A small gearmotor has its motor lying lengthwise and its axle across. One gear must turn the drive through the right angle and pass it on. Positions are along this gear's pin, from the case's middle plane.
- Runs on a fixed 1.5 mm steel pin, between case faces at ±6.2 mm.
- Driven by an acetal pinion: 8 teeth, module 0.5, shifted +0.4, tip radius 2.68 mm. Its axis crosses the pin at right angles at position 0, and its teeth reach from 6 to 10 mm from the pin. Reduction: 3.5 to 1.
- Drives a wheel of 32 teeth, module 0.5, shifted -0.4, 10 mm away, from -1.2 to 1.4 mm. On the minus side that wheel's hub, 3.6 mm thick, runs alongside. Reduction: 4 to 1.
- The motor stalls at 4 mN m and runs at 7,000 rpm. Greased.
- 20,000 gears a year.

For 3.5 to 1 on an 8-tooth pinion I need 28 face teeth. They roll true where the radius is 3.5 x 2 = 7 mm, so I place them from 6.8 to 7.9 mm. I draw their flanks at these two radii, each from the rack that the pinion rolls on there, and join them straight; in between they are up to 0.06 mm thin a side at the foot, which only adds backlash there.

The disc is 16 mm across, which leaves 0.2 mm to the neighbour's hub. Its face lies at -2.8 mm, 0.12 mm clear of the motor pinion's tips when the gear stands midway in its end play.

On the same body stands an 8-tooth pinion for the next wheel, long enough to cover its whole face. At stall it carries 4 x 3.5 = 14 mN m, or 7 N at its 2 mm pitch radius. Its root is 3.2 mm thick, so 0.8 mm of wall stays round the 1.56 mm bore.

I mould it in one piece in PA6, which is tough and runs well against an acetal pinion. Hubs reach to ±6 mm and keep about 0.2 mm of end play on each side. That is more than the 0.12 mm at the motor pinion, so without load the gear can drift until it touches it; under load the slope of the face teeth pushes it away, at stall with 14 / 7 x tan 20° = 0.7 N. The gate sits on the disc's rim, away from both sets of teeth, and is trimmed flush to pass the neighbour's hub.

CAD program (CadQuery, mm):

```python
"""Crown gear."""

import math
import cadquery as cq

DRAFT = 0.5
SIDES = (-1, 1)
SMALL_LEAD_IN = 0.15  # at the mouths of seats in the thin hubs of pinions
PINION_ADDENDUM = 0.95
DEDENDUM = 1.2
ROOT_ROUND = 0.4
GEAR_PLAY = 0.06
MODULE, PINION_TEETH, PINION_SHIFT, CROWN_TEETH = 0.5, 8, 0.4, 28
CROWN_RATIO = CROWN_TEETH / PINION_TEETH
DRIVE_PIN = 1.5
GEAR_HALF = 6
GEAR_HUB = 3.6
CROWN_D, CROWN_RADII, CROWN_DISC, CROWN_TIP, CROWN_PINION_END = 16, (6.8, 7.9), (-4.3, -2.8), -1.75, 1.6


def tooth_half_angle(module, teeth, shift, r):
    """Half the angle of a 20 degree involute tooth at radius r."""
    pressure, pitch_r = math.radians(20), module * teeth / 2
    thick = module * (math.pi / 2 + 2 * shift * math.tan(pressure))
    there = math.acos(min(1, pitch_r * math.cos(pressure) / r))
    return thick / (2 * pitch_r) + math.tan(pressure) - pressure - math.tan(there) + there


def toothed(plane, module, teeth, shift, addendum):
    """A spur gear's outline, with a tooth on the x axis."""
    pitch_r, step = module * teeth / 2, 2 * math.pi / teeth
    root, tip = pitch_r + module * (shift - DEDENDUM), pitch_r + module * (shift + addendum)
    foot = root + module * ROOT_ROUND
    start = max(foot, pitch_r * math.cos(math.radians(20)))
    middle = start + 0.4 * (tip - start)
    at_start, at_middle, at_tip = (tooth_half_angle(module, teeth, shift, r) for r in (start, middle, tip))

    def spot(r, angle):
        return r * math.cos(angle), r * math.sin(angle)

    outline = plane.moveTo(*spot(foot, -at_start))
    for k in range(teeth):
        a = k * step
        outline = (
            outline.lineTo(*spot(start, a - at_start))
            .threePointArc(spot(middle, a - at_middle), spot(tip, a - at_tip))
            .lineTo(*spot(tip, a + at_tip))
            .threePointArc(spot(middle, a + at_middle), spot(start, a + at_start))
            .lineTo(*spot(foot, a + at_start))
            .threePointArc(spot(root, a + step / 2), spot(foot, a + step - at_start))
        )
    return outline.close()


def crown_section(r):
    """At each radius a crown tooth is the rack that the motor's pinion rolls on."""
    rolling = r / CROWN_RATIO
    slope = math.tan(math.acos(MODULE * PINION_TEETH / 2 * math.cos(math.radians(20)) / rolling))
    half = math.pi * r / CROWN_TEETH - rolling * tooth_half_angle(MODULE, PINION_TEETH, PINION_SHIFT, rolling) - 0.06
    tip = half - (rolling + CROWN_TIP) * slope
    root = min(half - (rolling + CROWN_DISC[1]) * slope, math.pi * r / CROWN_TEETH - 0.12)
    points = [(-root, CROWN_DISC[1]), (root, CROWN_DISC[1]), (tip, CROWN_TIP), (-tip, CROWN_TIP)]
    return cq.Wire.makePolygon([cq.Vector(r, y, z) for y, z in points], close=True)


tooth = cq.Solid.makeLoft([crown_section(r) for r in CROWN_RADII], True)
crown = cq.Workplane("XY").polarArray(0, 0, 360, CROWN_TEETH).eachpoint(lambda loc: tooth.moved(loc))

pinion = toothed(
    cq.Workplane("XY", origin=(0, 0, CROWN_DISC[1])), MODULE, PINION_TEETH, PINION_SHIFT, PINION_ADDENDUM
).extrude(CROWN_PINION_END - CROWN_DISC[1])

gear = (
    cq.Workplane("XY", origin=(0, 0, CROWN_DISC[0]))
    .circle(CROWN_D / 2)
    .extrude(CROWN_DISC[1] - CROWN_DISC[0])
    .union(crown)
    .faces("<Z")
    .workplane()
    .circle(GEAR_HUB / 2)
    .extrude(CROWN_DISC[0] + GEAR_HALF)
    .union(pinion)
)
stub = (
    cq.Workplane("XY", origin=(0, 0, CROWN_PINION_END))
    .circle((GEAR_HUB - 0.6) / 2)
    .extrude(GEAR_HALF - CROWN_PINION_END, taper=DRAFT)
)
bore = (
    cq.Workplane("XY", origin=(0, 0, -GEAR_HALF))
    .circle((DRIVE_PIN + GEAR_PLAY) / 2)
    .extrude(2 * GEAR_HALF)
)
gear = gear.union(stub).cut(bore)

# a chamfer at the mouth of the bore
gear = gear.faces(">Z").edges(cq.selectors.RadiusNthSelector(0)).chamfer(SMALL_LEAD_IN)

result = gear
```
